In a robot's shoulder, a cast iron crank and the lower arm turn about one axis. A thin ball bearing between them keeps them in line. This part carries the bearing's inner ring on the crank.

Distances are from the crank's machined face, toward the arm:
- The crank has a 100 mm H7 bore behind that face. It goes right through, and the flat face of a reducer closes it at 34 mm.
- The bearing is 150 x 190 x 20 mm and must sit from 6 to 26 mm. It goes on from the arm's side and must not creep off.
- A shoulder against its inner ring may be at most 164 mm across.
- The arm leaves room to 60 mm.
- Radial load: up to 20 kN at the bearing's middle, when the robot's turning drive peaks.
- The joint is never opened in normal service.

We build 120 a year, one in each robot.

Everything here is round and concentric, so it is turned from C45, and the bearing seat is then ground.

A spigot 28 mm long is 0.09 mm larger than the crank's 100 mm bore and is pressed in; a 2 mm taper leads it. Since the joint stays closed, it needs no screws. A collar 158 mm across and 6 mm thick lies against the crank's face and sets the bearing's place, while staying on the inner ring.

The seat is 150.02 mm, a light grip on the ring. Past the bearing a groove 2.6 mm wide takes a snap ring, which stops the ring from creeping off.

The 70 mm bore saves 2 kg. The tube that is left is still ample: 20 kN acts 16 mm from the face, and 320 N m on a 100/70 mm section is 4 MPa. Blackening is enough inside the joint.

CAD program (FreeCAD, mm):

```python
"""Hub journal. The crank's machined face is at z = 96, and the arm lies toward lower z."""

import FreeCAD as App
import Part
from FreeCAD import Vector

K5 = 0.01
PRESS = 0.09  # on the diameter
HUB_BEARING = (150, 190, 20, 70)  # ball bearing 61830 C4 and its place

HUB_SEAT = (HUB_BEARING[0] + 2 * K5) / 2
HUB_JOURNAL = [(36, 60), (74, 60), (HUB_SEAT, 61), (HUB_SEAT, 67.4), (73.7, 67.4), (73.7, 70), (HUB_SEAT, 70), (HUB_SEAT, 90), (79, 90), (79, 96),
               (50 + PRESS / 2, 96), (50 + PRESS / 2, 124), (49.2, 126), (36, 126), (35, 125), (35, 61)]

points = [Vector(r, 0, z) for r, z in HUB_JOURNAL]
profile = Part.Face(Part.makePolygon(points + points[:1]))

result = profile.revolve(Vector(0, 0, 0), Vector(0, 0, 1), 360)
Part.show(result)
```
